The armature is the moving plate of a holding brake. Springs push it against a lined disc, and a magnet draws it back. Datum: the yoke's face and the axis.

- The disc's lining, 78 to 91 mm across, lies 6.0 mm from the yoke; travel is 0.2 mm.
- The yoke's poles are rings of 43 to 61 and 91 to 112 mm diameter. About 2 mWb passes between them through the armature.
- Six springs of 171 N push on a 101 mm circle at 0°, 60° and so on.
- On the same circle, 8 mm guide posts stand at 90°, 210° and 330°, and screw heads 8.5 mm across and 5 mm high at 30°, 150° and 270°.
- A hub 41 mm across turns in the middle; the housing is 113.4 mm inside.
- The posts take 12 N m.
- Need: 3,000 a year.

It has to carry the field, rub on a lining and slide without sticking. Mild steel S235 does the first cheaply, ground faces serve the second, and milled notches the third.

The gap leaves 5.8 mm of thickness. Rolled plate of 6 mm may come 0.3 mm thin and not clean up, so the ring is milled from 8 mm plate and then ground. Where the field leaves the inner pole, the section is π × 61 × 5.8 = 1,110 mm². That puts it at about 1.8 T, close to what mild steel carries, so I take nothing out of it there.

The ring runs from 43 to 111 mm. It faces both poles, clears the hub by 1 mm and the housing by 1.2 mm.

Three notches 8.1 mm wide are milled to slide on the posts; half the play shows on each side. Each post takes 12 N m/(3 × 0.0505 m) = 79 N. Three more notches, 10 mm wide, clear the screw heads. All six are open outward. The springs bear on solid plate between them.

The part in build123d (millimetres):

```python
"""Armature. z = 0 is its face toward the yoke, 0.2 mm off the yoke's face with the brake on; z runs toward the disc.

stock is left for the mill in the notches that slide on the guide posts; 0 gives the finished part.
"""

import math
from build123d import *

BRAKE_PCD, MOUNT_ANGLE, GUIDE_ANGLE = 101, 30, 90
MOUNT_NOTCH = 10
BRAKE_PLATE_D = 111
ARMATURE_T = 5.8
ARMATURE_ID = 43
SPACER_D = 8
SPACER_PLAY = 0.1


def polar(r, angle):
    return r * math.cos(math.radians(angle)), r * math.sin(math.radians(angle))


def around(point, count, start=0):
    """A point repeated evenly about the axis."""
    r, angle = math.hypot(*point), math.degrees(math.atan2(point[1], point[0]))
    return [polar(r, angle + start + 360 * k / count) for k in range(count)]


def circle_of(pcd, count, start):
    return around((pcd / 2, 0), count, start)


MOUNTS = circle_of(BRAKE_PCD, 3, MOUNT_ANGLE)
GUIDES = circle_of(BRAKE_PCD, 3, GUIDE_ANGLE)


def polygon(corners, plane=Plane.XY):
    """Corners are (x, y), or (x, y, radius) where they are rounded."""
    with BuildSketch(plane) as sketch:
        area = sum(a[0] * b[1] - b[0] * a[1] for a, b in zip(corners, corners[1:] + corners[:1]))
        Polygon(*[c[:2] for c in (corners if area > 0 else corners[::-1])], align=None)
        for x, y, *radius in corners:
            if radius:
                fillet(sketch.vertices().sort_by_distance((x, y, 0))[0], radius[0])
    return sketch.sketch


def section(corners):
    """Half a section about z, from corners (r, z)."""
    return polygon(corners, Plane.XZ)


def ring(inside, outside, z0, z1, lead=0):
    """Half the section of a ring, with a lead-in on all four edges."""
    a, b = inside / 2, outside / 2
    if not lead:
        return section([(a, z0), (b, z0), (b, z1), (a, z1)])
    return section([(a, z0 + lead), (a + lead, z0), (b - lead, z0), (b, z0 + lead), (b, z1 - lead), (b - lead, z1), (a + lead, z1), (a, z1 - lead)])


def notches(places, width, z, radial=False):
    """U-shaped notches round the places, open to the nearest side or along the radius."""
    with BuildSketch(Plane.XY.offset(z)) as sketch:
        for x, y in places:
            angle = math.degrees(math.atan2(y, x))
            with Locations(Location((x, y), angle if radial else 90 * round(angle / 90))):
                with Locations((width, 0)):
                    SlotCenterToCenter(2 * width, width)
    return sketch.sketch


stock = 0

with BuildPart() as armature:
    revolve(ring(ARMATURE_ID, BRAKE_PLATE_D, 0, ARMATURE_T), Axis.Z)
    extrude(notches(MOUNTS, MOUNT_NOTCH, 0, radial=True), ARMATURE_T, mode=Mode.SUBTRACT)
    extrude(notches(GUIDES, SPACER_D + SPACER_PLAY - 2 * stock, 0, radial=True), ARMATURE_T, mode=Mode.SUBTRACT)

result = armature.part
```
